A rover's drive motor sits in a sealed plastic tube and loses 12.5 W when it works hard. Two of these parts per motor have to bring the heat out, one upward and one downward. With the tube's help they should reach about 5 K/W.

Measured from the motor's axis:
- The motor and its gearhead are 36 mm across. Behind the mounting face come 29 mm of gearhead, a groove 2 mm wide, and then the motor.
- The tube is split along the axis and is up to 31 mm in radius.
- The way out is a slot in the split, on one side: 35.3 mm long, 1.7 mm thick, its middle 20.5 mm behind the motor's mounting face. Both parts share it, and sealant fills the rest.
- Outside, a brace passes at 40.8 mm, and the floor lies 48 mm below.

The bay outside is wet and gets hosed. 200 a year.

Heat has to pass a slot that leaves each part 0.85 mm, so conductivity decides the material. Nearly pure 1050 aluminium carries about 1.6 times as much as 5052 sheet, and it folds easily. The part is lasered from 0.76 mm sheet, bent and anodised against the wet.

It has three zones. A saddle rolled to 18.05 mm radius covers 60° over 35 mm, 26 of them on the gearhead and 7 on the motor, about 620 mm², and is bonded with thermal epoxy. A flat strap of the same width goes out through the slot. Its 20 mm of length cost 0.020 / (220 x 35 x 0.76 x 10⁻⁶) = 3.4 K/W, so I keep it as wide as the slot allows.

The blade stands 38 mm from the axis, between tube and brace. It is 110 mm long and reaches to 40 mm, which gives about 80 cm² over both faces. Beyond the strap its edge starts 1.5 mm clear of the bend, so only 35 mm have to be folded.

CAD program (CadQuery, mm):

```python
"""Motor fin. Its saddle is bonded to gearhead and motor with thermal epoxy; its strap leaves through the shells' split, and its blade stands in the open bay.

x runs along the motor's axis, and x = 0 is the slot's middle, 20.5 mm behind the motor's mounting face.
"""

import math
import cadquery as cq

MOTOR_D = 36
FIN_T = 0.76
FIN_BEND = 1
FIN_Y = -38
FIN_L = 110
FIN_H = 40
FIN_STRAP = 35
FIN_SADDLE_R, FIN_SADDLE, FIN_CORNER, FIN_RELIEF = MOTOR_D / 2 + 0.05, (10, 70), 6, 1.5  # the saddle's ends in degrees from the shells' split


def polar(r, angle):
    return r * math.cos(math.radians(angle)), r * math.sin(math.radians(angle))


# The upper fin, with the slot on the -y side; the lower one is the same part turned over
start, end = FIN_SADDLE
middle = (start + end) / 2
outer_r = FIN_SADDLE_R + FIN_T
slope = math.radians(start)

strap = (
    cq.Workplane("YZ", origin=(-FIN_STRAP / 2, 0, 0))
    .moveTo(FIN_Y, FIN_H)
    .lineTo(FIN_Y, 0)
    .lineTo(-FIN_SADDLE_R / math.cos(slope), 0)
    .lineTo(*polar(FIN_SADDLE_R, 180 - start))
    .threePointArc(polar(FIN_SADDLE_R, 180 - middle), polar(FIN_SADDLE_R, 180 - end))
    .lineTo(*polar(outer_r, 180 - end))
    .threePointArc(polar(outer_r, 180 - middle), polar(outer_r, 180 - start))
    .lineTo(-(outer_r - FIN_T * math.sin(slope)) / math.cos(slope), FIN_T)
    .lineTo(FIN_Y + FIN_T, FIN_T)
    .lineTo(FIN_Y + FIN_T, FIN_H)
    .close()
    .extrude(FIN_STRAP)
)
# The bends: inside, then outside
strap = strap.edges("|X").edges(">>Z[1]").fillet(FIN_BEND)
strap = strap.edges("|X").edges("<Z").fillet(FIN_BEND + FIN_T)

blade_z = FIN_BEND + FIN_T + FIN_RELIEF
blade = (
    cq.Workplane("XY", origin=(0, FIN_Y, blade_z))
    .box(FIN_L, FIN_T, FIN_H - blade_z, centered=(True, False, False))
    .edges("|Y")
    .fillet(FIN_CORNER)
)

result = strap.union(blade)
```
